We need a long hollow shaft for a robot wrist. It carries 10 Nm at up to 3,350 rpm from a pulley to a mitre gear, while a 12 mm shaft turns inside it.

From the front end: the gear's keyed 25 mm bore covers 0 to 15 mm; a ball bearing, 25 × 47 × 12 mm, lies from 15 to 27 mm and fixes the shaft lengthwise; an oil seal's lip runs on it between 33 and 40 mm. A small seal, 16 mm outside and 3 mm wide, must keep the gear's oil from passing between the two shafts.

From the rear end, 695 mm away: the shrunk pulley covers 0 to 22 mm, bore 25 mm, keyed. The rollers of an outer needle bearing run directly on the shaft from 54 to 66 mm. The inner shaft's own needle bearing is 16 mm outside and 10 mm long. Keys are 4 mm wide. Make 200 yearly.

Needle rollers run straight on this shaft, so its surface must be hard and round: C45, turned, hardened and ground to 25.01 mm.

A 15 mm bore clears the inner shaft by 1.5 mm all round. It opens to 16 mm at both ends: 60 mm deep at the rear, so that the inner needle bearing sits well past the shrunk pulley and close under the outer one, and 7 mm deep at the front for the small seal.

Whirling is the main check for such a slim tube. Between its bearings, 614 mm apart, its first critical speed is about 9,400 rpm, nearly three times the running speed. At 10 Nm it twists 10,000×695/(80,000×33,400) = 0.0026 rad, or 0.15°.

A ring groove 27 mm from the front holds the ball bearing against the gear. The keyways are 2.5 mm deep and leave 2 mm of wall. Chamfers of 0.8 mm at both ends lead bearings and seals on.

The part in build123d (millimetres):

```python
"""Middle shaft."""

import math
from build123d import *

A2_X = -350
A5_X = A2_X - 820
BEARING_GRIP = 0.01
A5_BELT_X = -176
APEX_X = 273  # where the mitre gears meet, behind the wrist's centre
LARGE_MITRE = (30, 52)
A5_TUBE = (25, 16, 10)
A5_NEEDLE_DEPTH = 60
SEAL_DEPTH, SHAFT_LEAD = 7, 0.8  # in the middle tube, and the chamfer of each shaft
GEAR_HUB = 15
KEY_END = 8
MIDDLE_PULLEY_L = 22
CUT = Mode.SUBTRACT


def circles(d, spots=((0, 0),)):
    with BuildSketch() as sketch:
        with Locations(*spots):
            Circle(d / 2)
    return sketch.sketch


def outline(*points):
    """A polygon; a third number rounds that corner."""
    with BuildSketch() as sketch:
        flat = [p[:2] for p in points]
        turning = sum(a[0] * b[1] - a[1] * b[0] for a, b in zip(flat, flat[1:] + flat[:1]))
        Polygon(*(flat if turning > 0 else flat[::-1]), align=None)
        for x, y, radius in (p for p in points if len(p) > 2 and p[2]):
            fillet(sketch.vertices().sort_by_distance((x, y, 0))[0], radius)
    return sketch.sketch


def slot(a, b, width):
    with BuildSketch() as sketch:
        SlotCenterPoint(((a[0] + b[0]) / 2, (a[1] + b[1]) / 2), b, width)
    return sketch.sketch


def across(axis, at):
    return {"x": Plane.YZ.offset(at), "y": Plane.XZ.offset(-at), "z": Plane.XY.offset(at)}[axis]


def way(axis, length=1):
    return Vector(*(length * (axis == name) for name in "xyz"))


def prism(axis, sketch, start, end, mode=Mode.ADD):
    extrude(across(axis, start) * sketch, abs(end - start), dir=way(axis, end - start).normalized(), mode=mode)


def boss(axis, d, start, end, spots=((0, 0),)):
    prism(axis, circles(d, spots), start, end)


def bore(axis, d, start, end, spots=((0, 0),)):
    prism(axis, circles(d, spots), start, end, CUT)


def solid_of_revolution(axis, profile):
    radial = way("y" if axis == "x" else "x")
    plane = Plane((0, 0, 0), x_dir=radial, z_dir=radial.cross(way(axis)))
    return Solid.revolve((plane * outline(*profile)).face(), 360, Axis((0, 0, 0), way(axis)))


def turned(axis, profile, centre=(0, 0), mode=Mode.ADD):
    """Revolves (radius, place, rounding) points."""
    add(Pos(across(axis, 0).from_local_coords(centre)) * solid_of_revolution(axis, profile), mode=mode)


def seat(axis, d, mouth, floor, centre=(0, 0), lead=0.4):
    """A fitting bore with a lead-in chamfer."""
    step = math.copysign(lead, floor - mouth)
    turned(axis, [(0, mouth), (d / 2 + lead, mouth), (d / 2, mouth + step), (d / 2, floor), (0, floor)], centre, CUT)


def ring_groove(axis, inside, outside, start, end):
    turned(axis, [(inside / 2, start), (outside / 2, start), (outside / 2, end), (inside / 2, end)], mode=CUT)


CLIPS = {12: (11.4, 1, 1.1, 14), 25: (23.9, 1.2, 1.3, 30), 40: (37.5, 1.75, 1.85, 46), 47: (49.5, 1.75, 1.85, 41), 62: (65, 2, 2.15, 57)}


def clip_groove(axis, d, face, away):
    """For the ring that bears on a bearing's face there."""
    groove, _, width, edge = CLIPS[d]
    ring_groove(axis, *sorted((groove, edge)), face, face + away * width)


KEY_W = 4
KEY_L = 12
KEY_SEAT = 2.5


def key_side(z=0, length=KEY_L):
    """A short key lies about z, and a longer one reaches further toward +z."""
    start = z + (KEY_W - KEY_L) / 2
    return slot((0, start), (0, start + length - KEY_W), KEY_W)


A5_TUBE_X = (A5_X + APEX_X + LARGE_MITRE[1] - GEAR_HUB, A5_BELT_X + MIDDLE_PULLEY_L / 2)


def key_seat(d, z, length=KEY_L):
    prism("x", key_side(z, length), d / 2 - KEY_SEAT, d, CUT)


def keyed_shaft(length, d, clip=0, inside=0, depths=(), rear_key=KEY_L):
    """Its front end is at +z, and a retaining ring sits so far behind that. A tube has seats of those depths."""
    with BuildPart() as part:
        boss("z", d + BEARING_GRIP, 0, length)
        chamfer(part.edges().filter_by(GeomType.CIRCLE), SHAFT_LEAD)
        key_seat(d, KEY_END, rear_key)
        key_seat(d, length - KEY_END)
        if clip:
            clip_groove("z", d, length - clip, 1 if clip > length / 2 else -1)
        if inside:
            bore("z", inside - 1, 0, length)
            seat("z", inside, 0, depths[0])
            seat("z", inside, length, length - depths[1])
    return part.part


MIDDLE_CLIP = GEAR_HUB + 12
MIDDLE_SHAFT = (A5_TUBE[0], MIDDLE_CLIP, A5_TUBE[1], (A5_NEEDLE_DEPTH, SEAL_DEPTH))

result = keyed_shaft(A5_TUBE_X[1] - A5_TUBE_X[0], *MIDDLE_SHAFT)
```
